Low sheet metal closes the left half of a stacker's body and carries its safety bumper. Datum: fork face x = 0, centre plane y = 0, floor z = 0.

- Outline: front x = −338, cut corner from (−338, 337) to (−267, 460), side y = 460, then round the column at x = −45.
- From 26 above the floor to the next cover at z = 240.
- A scanner at (−249, 413) looks out at z = 148, across the front and back along the side to x = −140.
- A hatch before the drive wheel covers y < 230 from z = 64 up. Behind it the front must be open for y < 180.
- M5 threads: front y = 195, z 95 and 205; side x −120 and −80, z 85 and 205; side x = −235, z = 82.
- Bumper, M5 from inside, z = 48: front y 60 and 280; side x −210 and −100. Its cable, up to 8 mm, enters at x = −179.
- 400 a year.

The outline turns three times, by 30°, 60° and 90°, always about upright lines. A single 2 mm DC01 strip, 212 mm high, can therefore be laser-cut flat and bent on a press brake.

For the scanner a slot 50 mm high, from z = 110 to 160, runs from x = −136 round the corner and out into the hatch opening. Its rear end is 80 mm high over the last 45 mm.

This slot parts the sheet into two bands that join only beside the column. So each band has its own screws: z = 205 holds the upper one, and 82 to 95 the lower one, with the point at x = −235 supporting it along the side.

The hatch opening starts at z = 74, which leaves a 48 mm strip for the bumper's front screw and a 10 mm lap under the hatch. Screw holes are 5.5 mm, and the cable's is 10 mm.

A 100 mm flange closes the column's fork side.

The model, in build123d:

```python
"""Skirt left."""

import math
from functools import cache
from build123d import *

SIDES = (1, -1)
UP = (0, 0, 1)
FORE = (-1, 0, 0)
AFT = (1, 0, 0)
LEFT = (0, 1, 0)
RIGHT = (0, -1, 0)
STANDS = (Align.CENTER, Align.CENTER, Align.MIN)
PASS = {3: 3.4, 4: 4.5, 5: 5.5, 6: 6.6, 8: 9, 10: 11, 12: 13.5}  # ISO 273 medium
HALF = 460
GROUND = 26  # under the base and the legs
SHEET = 2  # every steel cover, and its inside bend radius
SEAM = 2
SKIRT_X, SKIRT_TOP = -338, 238
CORNER_Y, CORNER_ANGLE = 337, 30  # the cut corners in plan
SLOT_Z, SLOT_H, SLOT_X = 135, 50, -136  # the corner scanners look out here
SLOT_END = (45, 80)
TAB_X = -235
TAB_Z = 82
HATCH_Z = 64
HATCH_LAP = 10
COLUMN_FACE = -45
FACE_FLANGE = 100
WALL_T = 10
WEB_Y = 190
WEB_SCREWS_Z = (95, 205)
BRACKET_SCREWS = 40
SKIRT_BRACKETS = (85, 205)
EDGE_CABLE = (-179, 424)
OUTER_X = -100


def tan(degrees):
    return math.tan(math.radians(degrees))


def aim(point, way):
    """A place whose z axis points that way."""
    return Plane(point, z_dir=way).location


def plan(inset):
    """The two corners of the body's left half, that far inside the skirt."""
    side_x = SKIRT_X + (HALF - CORNER_Y) * tan(CORNER_ANGLE)
    return [(SKIRT_X + inset, CORNER_Y - inset * tan(CORNER_ANGLE / 2)), (side_x + inset * tan(45 - CORNER_ANGLE / 2), HALF - inset)]


def strip(points, thickness, radius):
    """The section of a bent sheet along a middle line, with that inside radius."""
    line = [Vector(p) for p in points]
    ways = [(b - a).normalized() for a, b in zip(line, line[1:])]
    mitres = [Vector(UP).cross(a + b) / (1 + a.dot(b)) * thickness / 2 for a, b in zip(ways[:1] + ways, ways + ways[-1:])]
    with BuildSketch() as section:
        Polygon(*[p + m for p, m in zip(line, mitres)], *[p - m for p, m in zip(line[::-1], mitres[::-1])], align=None)
        for corner, mitre, a, b in zip(line[1:], mitres[1:], ways, ways[1:]):
            inward = mitre * math.copysign(1, a.cross(b).Z)
            fillet(section.vertices().sort_by_distance(corner + inward)[0], radius)
            fillet(section.vertices().sort_by_distance(corner - inward)[0], radius + thickness)
    return section.sketch


BUMPER_SCREW_Z = 48
BUMPER_FIXINGS = [((SKIRT_X, y, BUMPER_SCREW_Z), AFT) for y in (60, 280)] + [((x, HALF, BUMPER_SCREW_Z), RIGHT) for x in (-210, -100)]


@cache
def make_skirt_left():
    front, side = plan(SHEET / 2)
    face = COLUMN_FACE - SHEET / 2
    section = strip([(front[0], SEAM / 2), front, side, (face, side[1]), (face, HALF - FACE_FLANGE)], SHEET, SHEET)
    with BuildPart() as skirt:
        extrude(Plane.XY.offset(GROUND) * section, amount=SKIRT_TOP - GROUND, dir=UP)
        with Locations((SLOT_X, 0, SLOT_Z)):
            for length, height in ((HALF, SLOT_H), SLOT_END):
                Box(length, 2 * HALF, height, align=(Align.MAX, Align.MIN, Align.CENTER), mode=Mode.SUBTRACT)
        with Locations((SKIRT_X, 0, HATCH_Z + HATCH_LAP)):
            Box(HALF, 2 * (WEB_Y - HATCH_LAP), SKIRT_TOP, align=STANDS, mode=Mode.SUBTRACT)
        with Locations(*[aim((OUTER_X + s * BRACKET_SCREWS / 2, HALF, z), LEFT) for z in SKIRT_BRACKETS for s in SIDES], aim((TAB_X, HALF, TAB_Z), LEFT),
                       *[aim((SKIRT_X, WEB_Y + WALL_T / 2, z), FORE) for z in WEB_SCREWS_Z], *[aim(*fixing) for fixing in BUMPER_FIXINGS]):
            Hole(PASS[5] / 2, SHEET)
        with Locations(aim((EDGE_CABLE[0], HALF, BUMPER_SCREW_Z), LEFT)):
            Hole(5, SHEET)
    return skirt.part


result = make_skirt_left()
```
